Between a motor's end shield and the plate that carries its fan, air needs a closed path, and the fan's cable needs a way out.
- Shield: 214 square, with two 4 mm dowels standing 4 out at (73, 73) and (−73, −73) from the axis.
- Four M5 screws run from the plate into the shield at (78, 86) and its quarter turns. They clamp this part without threading into it.
- A dome on the shield reaches 9 mm in; the fan's terminal box reaches 15 mm in from the plate. A 6 mm cable loops between them.
- On one side: a connector 26 square, four M3 on a 20 mm square, and behind it an M12 x 1.5 cable gland.
- Room: 120 from the axis on the other sides.
- Painted surroundings, splashes, rough handling.
- 1,000 a year.

The walls run straight from shield to plate, so the duct is a slice of 6063-T6 extrusion, 214 mm square and 45 mm long. That length leaves about 20 mm between dome and terminal box for the cable's loop.

The flat sides are 10 mm thick, because one of them takes the gland's M12 thread and four blind M3 holes, 7 mm deep. At the corners the wall drops to 5 mm and steps inward, which leaves open channels for the M5 screws, 1.5 mm clear of the wall.

The dowels enter 4.2 mm holes where the walls meet at two opposite corners. The inside corner has a radius of 4 mm about the same centre, so 1.9 mm of metal stays round each hole. The dowels only place the duct; the screws hold it through the plate. It is faced, parted off, drilled in a jig and painted.

The part in CadQuery (millimetres):

```python
"""Fan duct."""

import math
import cadquery as cq

PITCH = {3: 0.5, 4: 0.7, 5: 0.8, 6: 1, 8: 1.25, 12: 1.75}
LEAD_IN = 0.5
FRAME = 214
REAR_FLAT = 140
DOWEL_AT = 73
DOWEL_D = 4
DOWEL_DEEP = 6
DOWEL_PLAY = 0.2
DUCT_L = 45
DUCT_NOTCH, DUCT_NOTCH_R, DUCT_FLUTE = 74, 8, (65, 69)
DUCT_BORE, DUCT_WALL, DUCT_INNER_R = 194, 5, 4
GLAND_THREAD = 12
FAN_PLUG_Z = DUCT_L / 2
FAN_PLUG = dict(holes=20, screw=3)
FAN_PLUG_TAP_DEEP = 7


def core_d(thread):
    """The tap drill, to a tenth."""
    return math.floor((thread - PITCH[thread]) * 10 + 0.51) / 10 if thread != 12 else 10.2


def drilled_depth(thread, deep):
    return deep + 3 * PITCH[thread]


def four_ways(x, y):
    """A point and its three quarter turns."""
    return [(x, y), (-y, x), (-x, -y), (y, -x)]


def octagon(across, flat):
    return [p for pair in zip(four_ways(across / 2, flat / 2), four_ways(flat / 2, across / 2)) for p in pair]


def cross(across, notch, radius):
    """A square less its four corners."""
    return (
        cq.Workplane("XY")
        .rect(across, 2 * notch)
        .extrude(DUCT_L)
        .union(cq.Workplane("XY").rect(2 * notch, across).extrude(DUCT_L))
        .edges("|Z")
        .fillet(radius)
    )


def is_outer(edge):
    """Whether an upright edge lies on the lips, outside the bore."""
    centre = edge.Center()
    return max(abs(centre.x), abs(centre.y)) > DUCT_BORE / 2


def duct_body():
    """The extruded section."""
    half = FRAME / 2
    body = (
        cq.Workplane("XY")
        .polyline(octagon(FRAME, REAR_FLAT))
        .close()
        .extrude(DUCT_L)
        .cut(
            cq.Workplane("XY")
            .pushPoints(four_ways(DUCT_NOTCH + half / 2, DUCT_NOTCH + half / 2))
            .rect(half, half)
            .extrude(DUCT_L)
        )
    )
    body = body.edges("|Z").filter(lambda e: not is_outer(e)).fillet(DUCT_NOTCH_R)

    # A V-groove beside each of the profile's eight lips.
    flutes = (
        cq.Workplane("XY")
        .pushPoints(octagon(FRAME, sum(DUCT_FLUTE)))
        .polygon(4, DUCT_FLUTE[1] - DUCT_FLUTE[0])
        .extrude(DUCT_L)
    )
    body = body.cut(flutes).edges("|Z").filter(is_outer).fillet(LEAD_IN)
    return body.cut(cross(DUCT_BORE, DUCT_NOTCH - DUCT_WALL, DUCT_INNER_R))


# The fan receptacle's place, z outward and y toward the shield.
duct_side = cq.Plane(origin=(FRAME / 2, 0, FAN_PLUG_Z), xDir=(0, -1, 0), normal=(1, 0, 0))

duct = (
    duct_body()
    .copyWorkplane(cq.Workplane(duct_side))
    .circle(GLAND_THREAD / 2)
    .cutBlind(-FRAME / 4)  # M12 x 1.5
    .rarray(FAN_PLUG["holes"], FAN_PLUG["holes"], 2, 2)
    .hole(FAN_PLUG["screw"], FAN_PLUG_TAP_DEEP)
    .rarray(FAN_PLUG["holes"], FAN_PLUG["holes"], 2, 2)
    .hole(core_d(FAN_PLUG["screw"]), drilled_depth(FAN_PLUG["screw"], FAN_PLUG_TAP_DEEP))
)

dowels = (
    cq.Workplane("XY")
    .pushPoints(four_ways(DOWEL_AT, DOWEL_AT)[::2])
    .circle((DOWEL_D + DOWEL_PLAY) / 2)
    .extrude(DOWEL_DEEP)
)

result = duct.cut(dowels)
```
